Where a robot's cable trunk comes up through the turret, it must be held on the turning axis, and one strand led on to the arm. Sizes are from the axis at the turret's top face, x forward, y left, z up. The 28 mm trunk is to stand on the axis at z = 108, in a P-clip whose M6 screw sits 26 mm beside the trunk and whose seat is 17 mm behind its middle. A second M6 clip, facing right, belongs at x = 228, z = 327. The turret has M8 threads at x = 95 and 135, y = -59; a flange 162 mm across round the axis stands 5 mm proud, with screw heads on it. A fitter may tug at the upper clip with 200 N. Sixty a year.

One piece can hold both clips: a flat mast with its foot bent over, laser-cut from 8 mm S235. The mast's left face lies at y = -17, which puts the trunk on the axis. At 8 mm thick it takes the M6 threads directly, without nuts that nobody could reach.

The foot covers x = 80 to 150 and is 60 mm wide, so it just clears the round flange. From there an arm reaches back over the flange, its underside rising from 53 to 88 mm above the face, to the trunk's clip at x = 26. The mast leans forward to the upper clip and narrows from about 57 to 36 mm.

A 200 N tug sideways bends the mast most just above the foot: 200 x 307 mm on a section 70 x 8 gives 82 MPa, a third of yield. The bend's inner radius is 12 mm, one and a half times the thickness, so the plate folds without cracking.

The part in build123d (millimetres):

```python
"""Cable bracket. The turret's top face is at z = 362 here, so heights are 362 more than in the brief."""

import math
from collections import namedtuple
from functools import cache
from build123d import *

Cut = namedtuple("Cut", "kind points out d depth inner", defaults=[0])  # a machined feature, see cutter()
LEAD_IN = 1
PITCH = {3: 0.5, 4: 0.7, 5: 0.8, 6: 1, 8: 1.25, 10: 1.5, 12: 1.75, 16: 2, 20: 2.5, 24: 3, 36: 1.5, 50: 1.5, 80: 2}
TAP_DRILL = {3: 2.5, 4: 3.3, 5: 4.2, 6: 5, 8: 6.8, 10: 8.5, 12: 10.2, 16: 14, 20: 17.5, 24: 21, 36: 34.5}
CLEAR = {3: 3.4, 4: 4.5, 5: 5.5, 6: 6.6, 8: 9, 10: 11, 12: 13.5, 16: 17.5, 20: 22, 24: 25}
SINK = {6: 13.44, 8: 17.92}  # ISO 10642 heads
DOME_TOP = 362
CLIP_T = 3
CLIP_LEG = 12
TRUNK_D = 28
SIDES = {"+Z": ((0, 0, 1), (1, 0, 0)), "-Z": ((0, 0, -1), (1, 0, 0)), "+Y": ((0, 1, 0), (1, 0, 0)),
         "-Y": ((0, -1, 0), (1, 0, 0)), "+X": ((1, 0, 0), (0, 1, 0)), "-X": ((-1, 0, 0), (0, 1, 0))}
ORIGIN = (0, 0, 0)


def side(at, out):
    """The plane through a point that looks toward one side."""
    return Plane(at, x_dir=SIDES[out][1], z_dir=SIDES[out][0])


def spot(at, out="+Z", spin=0):
    return side(at, out).location * Rot(0, 0, spin)


def polar(radius, angle):
    return radius * math.cos(math.radians(angle)), radius * math.sin(math.radians(angle))


def outline(corners):
    """A polygon; a third number rounds that corner."""
    points, ends, arcs = [Vector(c[0], c[1]) for c in corners], [], []
    for k, corner in enumerate(corners):
        p = points[k]
        if len(corner) < 3:
            ends.append((p, p))
            continue
        a, b = (points[k - 1] - p).normalized(), (points[(k + 1) % len(points)] - p).normalized()
        half = math.acos(a.dot(b)) / 2
        ends.append((p + a * corner[2] / math.tan(half), p + b * corner[2] / math.tan(half)))
        arcs.append(Edge.make_three_point_arc(ends[-1][0], p + (a + b).normalized() * corner[2] * (1 / math.sin(half) - 1), ends[-1][1]))
    face = Face(Wire(arcs + [Edge.make_line(ends[k - 1][1], ends[k][0]) for k in range(len(ends))]))
    return face if face.normal_at().Z > 0 else -face


def band(circles, grow=0):
    """The outline that a band takes round circles."""
    circles = [(Vector(x, y), r + grow) for x, y, r in circles]
    normals = [math.degrees(math.atan2((q - p).Y, (q - p).X) - math.acos((r - s) / (q - p).length)) for (p, r), (q, s) in zip(circles, circles[1:] + circles[:1])]
    edges = []
    for k, (p, r) in enumerate(circles):
        a, b, (q, s) = normals[k - 1], normals[k], circles[(k + 1) % len(circles)]
        middle = a + (b - a) % 360 / 2 if r > 0 else a - (a - b) % 360 / 2
        edges += [Edge.make_three_point_arc(*(p + Vector(polar(r, t)) for t in (a, middle, b))), Edge.make_line(p + Vector(polar(r, b)), q + Vector(polar(s, b)))]
    return Face(Wire(edges))


def box_band(x0, x1, y0, y1, r):
    return [(x1 - r, y0 + r, r), (x1 - r, y1 - r, r), (x0 + r, y1 - r, r), (x0 + r, y0 + r, r)]


def slot_band(x_size, y_size):
    r = min(x_size, y_size) / 2
    return [(s * (x_size / 2 - r), s * (y_size / 2 - r), r) for s in (1, -1)]


def spun(corners, at=ORIGIN, out="+Z"):
    """A solid of revolution from (radius, height) corners."""
    return side(at, out).location * Solid.revolve(Plane.XZ * outline(corners), 360, Axis.Z)


def drill_profile(d, depth):
    return [(d / 2, -depth), (0, -depth - 0.3 * d)]


@cache
def cutter(kind, d, depth, inner):
    """What one feature takes away, from its face at z = 0.
    face, spigot, plane: stock above a round face, round a spigot, or above an oblong; bore: a seat with a lead-in; seat: a large one, finished to H7; recess: one without a lead-in;
    hole, ream, sink, tap: drilled holes; slot: a milled one, H7 in its width."""
    if kind == "plane":
        return Solid.extrude(band(box_band(-d[0] / 2, d[0] / 2, -d[1] / 2, d[1] / 2, inner / 2)), (0, 0, depth + 1))
    if kind == "slot":
        return Solid.extrude(band(slot_band(*d)), (0, 0, -depth))
    r = d / 2
    if kind in ("face", "spigot"):
        core = inner / 2 if kind == "spigot" else 0
        return spun([(core, 0), (r, 0), (r, depth), (core, depth)])
    if kind in ("bore", "seat"):
        return spun([(0, 0), (r + LEAD_IN, 0), (r, -LEAD_IN), (r, -depth), (0, -depth)])
    if kind == "recess":
        return spun([(0, 0), (r, 0), (r, -depth), (0, -depth)])
    if kind == "sink":
        return spun([(0, 0), (SINK[d] / 2, 0), (CLEAR[d] / 2, (CLEAR[d] - SINK[d]) / 2), *drill_profile(CLEAR[d], depth)])
    if kind == "tap":
        return spun([(0, 0), (r, 0), (r, -depth), (TAP_DRILL[d] / 2, -depth), *drill_profile(TAP_DRILL[d], depth + 2 * PITCH[d])])
    return spun([(0, 0), (r, 0), *drill_profile(d, depth)])


def machine(cuts):
    """Takes machined features off the part being built: faces, then seats, then holes."""
    batches = [[c for c in cuts if c.kind in kinds] for kinds in (("face", "spigot"), ("bore", "seat", "recess"), ("hole", "ream", "sink", "tap", "slot"))]
    for batch in filter(None, [[c] for c in cuts if c.kind == "plane"] + batches):
        add([spot(p, c.out) * cutter(c.kind, c.d, c.depth, c.inner) for c in batch for p in c.points], mode=Mode.SUBTRACT)


def clip_reach(d):
    """From a P-clip's screw to the middle of its loop: sideways, and up from its seat."""
    return d / 2 + CLIP_LEG, d / 2 + CLIP_T


MAST_Y, MAST_T, MAST_BEND, MAST_FOOT = -clip_reach(TRUNK_D)[1], 8, 12, (80, 150, 60)  # cable bracket; foot: x from, to, width
MAST_SCREWS = [(x, MAST_Y - 42, DOME_TOP) for x in (95, 135)]
MAST = [(MAST_FOOT[0], DOME_TOP + MAST_T + MAST_BEND), (MAST_FOOT[1], DOME_TOP + MAST_T + MAST_BEND), (MAST_FOOT[1], 470, 10), (254, 686, 10), (226, 708, 10),
        (94, 485, 10), (12, 485, 6), (12, 450, 6), (MAST_FOOT[0], 415, 10)]
MAST_CLIPS = [(clip_reach(TRUNK_D)[0], MAST_Y, 470), (228, MAST_Y, 689)]  # the first holds the trunk on the turning axis
MAST_CUTS = [Cut("tap", MAST_CLIPS, "+Y", 6, MAST_T + 3)]


@cache
def make_cable_bracket():
    x0, x1, width = MAST_FOOT
    top = DOME_TOP + MAST_T + MAST_BEND
    foot = outline([(MAST_Y, top + 1), (MAST_Y - MAST_T, top + 1), (MAST_Y - MAST_T, DOME_TOP + MAST_T, MAST_BEND), (MAST_Y - width, DOME_TOP + MAST_T),
                    (MAST_Y - width, DOME_TOP), (MAST_Y, DOME_TOP, MAST_T + MAST_BEND)])
    with BuildPart() as bracket:
        extrude(Plane.XZ.offset(-MAST_Y) * outline(MAST), MAST_T)
        extrude(Plane.YZ.offset(x0) * foot, x1 - x0)
        machine([*MAST_CUTS, Cut("hole", MAST_SCREWS, "-Z", CLEAR[8], MAST_T)])
    return bracket.part


result = make_cable_bracket()
```
